In a planetary reducer this piece holds three planets and hands on 31 N m at up to 467 rpm, both ways; 400 are needed a year. Take the rear face of its only bearing, 17 × 35 × 10, as datum. The driven gear has a 10 mm hexagon socket, 12 mm deep, with its mouth 13.7 mm ahead, and must be free to run in its own bearings. The planets are 14 mm over the tips and 18 mm wide, and turn on 5 mm hardened pins, 24 mm long, 10.2 mm from the axis; their front faces lie 5.1 mm behind the datum. A sun 8 mm across enters from behind, the ring's tooth tips stand on 32.8 mm, and a loose washer runs 26.8 mm behind the datum.

Each pin carries 31 / (3 × 0.0102) = 1.0 kN. Held at one end only, it would bend under an 18 mm planet, so the carrier is a cage that holds the pins at both ends. It is one piece of toughened 42CrMo4, turned to 31 mm, which clears the ring's teeth by 0.9 mm.

Three milled windows, 17.4 × 18.2 mm, let the planets in from the side and leave three pillars between them. The planets have 0.1 mm at each end. Spur teeth give no thrust, so they run straight between the windows' ends.

The pins are pressed from behind down to a step; 2.5 mm holes let them be driven out again. In front, a 17 mm seat with a circlip groove holds the bearing, and a hexagon 9.8 mm across floats in the gear's socket.

CAD program (CadQuery, mm):

```python
"""Output carrier. Spur planets have no thrust, and these turn at 1200 rpm at most: they run straight between the windows' ends."""

import math
import cadquery as cq


def polar(radius, angle):
    return radius * math.cos(math.radians(angle)), radius * math.sin(math.radians(angle))


DRILL_POINT = 140
REAM_STOCK, REAM_RUN_OUT = 0.2, 0.7
END_PLAY = 0.1
RACE_PIN_PRESS = 0.025
RING_PRESS = 0.004  # k5 seats of ball bearings: +1 to +6 um at 6, +1 to +9 um at 17
LEAD_IN = 0.4
CLIP_GROOVE = 1.1
B6003 = (17, 35, 10)
HK0509 = (5, 9, 9)  # needle bearings, two side by side in each planet: C0 is 1.95 kN each, against 0.5 kN
HEX, HEX_PLAY, HEX_BLANK = 10, 0.2, 11.2  # the drive hexagons float in the gears' sockets, so that each gear runs in its own two bearings alone
MODULE = 0.4
SUN = 18
PLANET = 33
ORBIT = MODULE * (SUN + PLANET) / 2
PLANET_ANGLES = (0, 120, 240)
PIN_SPOTS = [polar(ORBIT, angle) for angle in PLANET_ANGLES]
SECOND_FACE = 2 * HK0509[2]
PIN_D = HK0509[0]
SECOND_PIN_SEAT = 2.5
KNOCK_OUT = 2.5  # each pin is pressed down to a step, and can be driven out from the front once the bearing is off
CARRIER_D, CARRIER_START, CARRIER_HEX_END = 31, -25, -12.4
WINDOW_FROM, WINDOW_L, WINDOW_W, WINDOW_R, WINDOW_FLOOR = 5, SECOND_FACE + 2 * END_PLAY, 17.4, 2.2, 2
CARRIER_END = WINDOW_FROM + WINDOW_L + 3.5
CARRIER_STEPS = [(HEX_BLANK, CARRIER_HEX_END), (B6003[0] + RING_PRESS, 0), (20, 1), (CARRIER_D, CARRIER_END)]
CARRIER_GROOVE = (16.2, -B6003[2] - CLIP_GROOVE)  # DIN 471 17
SUN_ROOM = (9, CARRIER_END - WINDOW_FROM + 0.2)  # diameter and depth, measured from its mouth
CARRIER_PINS = (PIN_SPOTS, PIN_D - RACE_PIN_PRESS, CARRIER_END - WINDOW_FROM + SECOND_PIN_SEAT)


def stepped(start, steps, edge=LEAD_IN):
    """Half outline (radius, z) of a row of cylinders (diameter, end), with chamfered outside corners."""
    radii, points = [0, *(d / 2 for d, _ in steps), 0], []
    for before, r, after, (_, end) in zip(radii, radii[1:], radii[2:], steps):
        a, b = (min(edge, r - other) for other in (before, after))
        points += [(r - a, start), (r, start + a)] if a > 0.1 else [(r, start)]
        points += [(r, end - b), (r - b, end)] if b > 0.1 else [(r, end)]
        start = end
    return points


def turned(outline):
    """A solid of revolution about Z, from its half outline (radius, z)."""
    points = [(0, outline[0][1]), *outline]
    if outline[-1][0]:
        points.append((0, outline[-1][1]))
    return cq.Workplane("XZ").polyline(points).close().revolve(360, (0, 0, 0), (0, 1, 0))


def point_length(d):
    return d / 2 / math.tan(math.radians(DRILL_POINT / 2))


def reaming_drill(d):
    return round(d - REAM_STOCK, 1)


def sink(body, spots, outline):
    """Cuts a round hole of the half outline (radius, depth) at each spot of the carrier's end face."""
    cutter = turned([(r, -depth) for r, depth in outline])
    for x, y in spots:
        body = body.cut(cutter.translate((x, y, CARRIER_END)))
    return body


def drill(body, spots, d, depth):
    return sink(body, spots, [(d / 2, 0), (d / 2, depth), (0, depth + point_length(d))])


def ream(body, spots, d, depth):
    body = sink(body, spots, [(d / 2 + 0.3, 0), (d / 2, 0.3), (d / 2, depth)])
    return drill(body, spots, reaming_drill(d), depth + REAM_RUN_OUT)


groove = (
    cq.Workplane("XY", origin=(0, 0, CARRIER_GROOVE[1]))
    .circle((B6003[0] + 1) / 2)
    .circle(CARRIER_GROOVE[0] / 2)
    .extrude(CLIP_GROOVE)
)
flats = (
    cq.Workplane("XY", origin=(0, 0, CARRIER_START))
    .circle(HEX)
    .polygon(6, (HEX - HEX_PLAY) / math.cos(math.radians(30)))
    .extrude(CARRIER_HEX_END - CARRIER_START)
)
window = (
    cq.Workplane("XY")
    .box(CARRIER_D / 2, WINDOW_W, WINDOW_L, centered=(False, True, False))
    .edges("|X")
    .fillet(WINDOW_R)
    .translate((WINDOW_FLOOR, 0, WINDOW_FROM))
)

carrier = turned(stepped(CARRIER_START, CARRIER_STEPS)).cut(groove).cut(flats)
carrier = drill(carrier, [(0, 0)], *SUN_ROOM)
for angle in PLANET_ANGLES:
    carrier = carrier.cut(window.rotate((0, 0, 0), (0, 0, 1), angle))
carrier = ream(carrier, *CARRIER_PINS)
carrier = drill(carrier, PIN_SPOTS, KNOCK_OUT, CARRIER_END)

result = carrier
```
